The top of an oil-level column on a transformer needs a head that closes the column, seats a relief valve and serves as filler neck. Heights count from the column's end face.

Below: the column ends in an M42 x 1.5 thread, 12.4 mm long, and its 44 mm tube begins 14.6 mm down. A gasket 30 to 37 mm across lies level with the end face once squeezed; the head must hold it there and must not work loose.

Inside: a valve disc, 36 mm across and 12.7 high, has a rubber ring, 21 to 33 mm across, that settles to 1.3 mm. A spring presses it down with 15 N. It must open at 20 to 35 kPa, rise 4 mm, then touch the ceiling of a rain hood resting on the head.

The hood has an M45 x 1.5 thread and a skirt of 51 mm bore, which ends 1.6 mm above the column's end face. Vented oil and rain must drain. Yearly: 600.

The seat's diameter sets the opening pressure. A raised lip from 26 to 28 mm across has a mean area of 573 mm², so 15 N gives 26 kPa. The 26 mm bore is also the filler. The lip stands 10.6 mm above the column's end face, and the head ends 18 mm higher: 1.3 for the rubber, 12.7 for the disc and 4 for its lift.

A 37 mm bore guides the disc. Round the lip lies a gutter 1.5 mm deep, and six 8 mm vents cut 0.5 mm below its floor, so no puddle stays on the valve. Outside, the 50 mm body slopes in to a 42 mm neck, which sheds water and leaves an outlet under the hood's skirt.

The flat floor inside the M42 thread bears on the column and holds the gasket at its set height. Four M4 set screws lock the thread. It is turned from 6061-T6, then drilled, tapped and painted.

The model, in FreeCAD:

```python
"""Gauge head. Heights count from the top of the transformer's cover; the column's end face lies at TUBE_TOP, 279.4 up."""

import FreeCAD as App
import Part
from FreeCAD import Vector

GAUGE_TOP = 311
GAUGE_PITCH = 1.5  # of all its large threads
WINDOW_Z = 179
GLASS_L = 98
GLASS_GASKET_SET = 2.4
LEDGE_Z = WINDOW_Z - GLASS_GASKET_SET  # the ledge in the column that carries its glass between two gaskets
TUBE_TOP = LEDGE_Z + GLASS_L + 2 * GLASS_GASKET_SET
HEAD_D, HEAD_Z, HEAD_M, HEAD_TAPER, HEAD_SCREWS, HEAD_SCREW_M, HEAD_SCREW_Z = 50, 267, 42, 3, 4, 4, 275
HEAD_MOUTH_D, HEAD_MOUTH_TOP = HEAD_M + 0.5, HEAD_Z + 2.5  # it clears the run-out of the tube's thread
HOOD_T = 3
HOOD_M = 45
HEAD_TOP = GAUGE_TOP - HOOD_T
NECK_D, NECK_BORE, SLOPE_Z, NECK_Z, NECK_TOP = 42, 37, 278, 283, 298  # the head slopes in to this neck, so that water runs off
SEAT_Z, SEAT_BORE, SEAT_D, GUTTER_Z = 290, 26, 28, 288.5  # a raised lip in a gutter that the vents drain; its bore is the filler
VENTS, VENT_D, VENT_Z = 6, 8, 292
EDGE = 1
UNDERCUT_W = {1.5: 2.5, 2: 4}
UNDERCUT_IN = 0.5


def turned(*profile):
    points = [Vector(x, 0, z) for x, z in profile]
    face = Part.Face(Part.makePolygon(points + points[:1]))
    return face.revolve(Vector(0, 0, 0), Vector(0, 0, 1), 360)


def inner_thread(m, pitch, floor, mouth):
    """The corners of a thread in a bore, from the relief at its floor down to its mouth."""
    groove, low = (m + UNDERCUT_IN) / 2, floor - UNDERCUT_W[pitch]
    return (groove, floor), (groove, low), (m / 2, low), (m / 2, mouth)


def radial(z, angle, radius=0):
    """A place whose z axis points outward from the upright axis."""
    turn = App.Placement(Vector(0, 0, z), App.Rotation(Vector(0, 0, 1), angle))
    return turn * App.Placement(Vector(radius, 0, 0), App.Rotation(Vector(0, 1, 0), 90))


HEAD_SCREW_SEATS = [radial(HEAD_SCREW_Z, i * 360 / HEAD_SCREWS, HEAD_D / 2) for i in range(HEAD_SCREWS)]
VENT_MOUTHS = [radial(VENT_Z, (i + 0.5) * 360 / VENTS, NECK_D / 2) for i in range(VENTS)]
VENT_DEEP = (NECK_D - NECK_BORE) / 2 + EDGE

r, neck, thread, bore, lip = HEAD_D / 2, NECK_D / 2, HOOD_M / 2, NECK_BORE / 2, SEAT_D / 2
outside = [(r - HEAD_TAPER / 2, HEAD_Z), (r, HEAD_Z + HEAD_TAPER), (r, SLOPE_Z), (neck, NECK_Z), (neck, NECK_TOP), (thread, NECK_TOP),
           (thread, HEAD_TOP - EDGE), (thread - EDGE, HEAD_TOP)]
seat = [(bore, HEAD_TOP), (bore, GUTTER_Z), (lip, GUTTER_Z), (lip, SEAT_Z), (SEAT_BORE / 2, SEAT_Z), (SEAT_BORE / 2, TUBE_TOP)]
vent = turned((0, 0), (VENT_D / 2, 0), (VENT_D / 2, -VENT_DEEP), (0, -VENT_DEEP - 0.3 * VENT_D))
screw_hole = Part.makeCylinder(HEAD_SCREW_M / 2, r / 2, Vector(0, 0, 0), Vector(0, 0, -1))

head = turned(*outside, *seat, *inner_thread(HEAD_M, GAUGE_PITCH, TUBE_TOP, HEAD_MOUTH_TOP), (HEAD_MOUTH_D / 2, HEAD_MOUTH_TOP), (HEAD_MOUTH_D / 2, HEAD_Z))
head = head.cut([vent.transformed(place.toMatrix()) for place in VENT_MOUTHS])
head = head.cut([screw_hole.transformed(place.toMatrix()) for place in HEAD_SCREW_SEATS])

result = head
Part.show(result)
```
